Under the deck of a power broom lies a 12 mm steel rod that turns to shift the speed. Two of these parts hold it up against the deck, 92 mm apart, and let it turn. The rod's axis is 6.1 mm below the deck, which has 6.6 mm holes for M6 bolts 22 mm to each side of it. At the rear one, two cross pins in the rod, 22.4 mm apart face to face, must bear on the part so that the rod cannot shift lengthwise. A hard pull on the selector draws the rod away from the deck with 300 N. The place is damp, and sees only slow part-turns. That makes 3,000 a year.

Slow part-turns need no bearing, only a strap with a little play. The strap is 12.4 mm wide and 12.3 mm high inside, so the plated rod turns freely without rattling far.

Its width of 22 mm fits between the cross pins with 0.2 mm at each end, so the strap itself locates the rod.

Under 300 N each leg pulls with 150 N, some 10 mm from the face that its bolt clamps. Taken as a plain cantilever, the 2 mm foot sees 1.5 Nm there, or about 100 MPa, within S235.

The blank is laser cut with its two 6.6 mm holes. The channel is too narrow and deep for an ordinary folding punch, so the strip is formed over a mandrel, with 2 mm inside bends. Zinc plating suits the damp and is thin enough to keep the play.

The model, in CadQuery:

```python
"""Saddle, drawn upside down: the deck's underside is at z = 0, and +z points down from it."""

import cadquery as cq

SIDES = (-1, 1)
CRANK_D = 12
SADDLE_T = 2
SADDLE_FOOT = 22
SADDLE_W = 22

inside = CRANK_D + 0.4
height = CRANK_D + 0.3
foot = SADDLE_FOOT
width = SADDLE_W

x_in, x_out = inside / 2, inside / 2 + SADDLE_T
end, top = foot + 9, height + SADDLE_T

# A folded strip; the bends' inside radius is SADDLE_T
result = (
    cq.Workplane("XZ")
    .polyline([
        (-end, 0), (-x_in, 0), (-x_in, height), (x_in, height), (x_in, 0), (end, 0),
        (end, SADDLE_T), (x_out, SADDLE_T), (x_out, top),
        (-x_out, top), (-x_out, SADDLE_T), (-end, SADDLE_T),
    ])
    .close()
    .extrude(width / 2, both=True)
    .edges("|Y and (not (<Z or >Z))")
    .filter(lambda e: abs(e.Center().x) < foot)
    .fillet(SADDLE_T)
    .edges("|Y and (<Z or >Z)")
    .filter(lambda e: abs(e.Center().x) < foot)
    .fillet(2 * SADDLE_T)
)

holes = (
    cq.Workplane("XY")
    .pushPoints([(s * foot, 0) for s in SIDES])
    .circle(6.6 / 2)
    .extrude(SADDLE_T)
)
result = result.cut(holes)
```
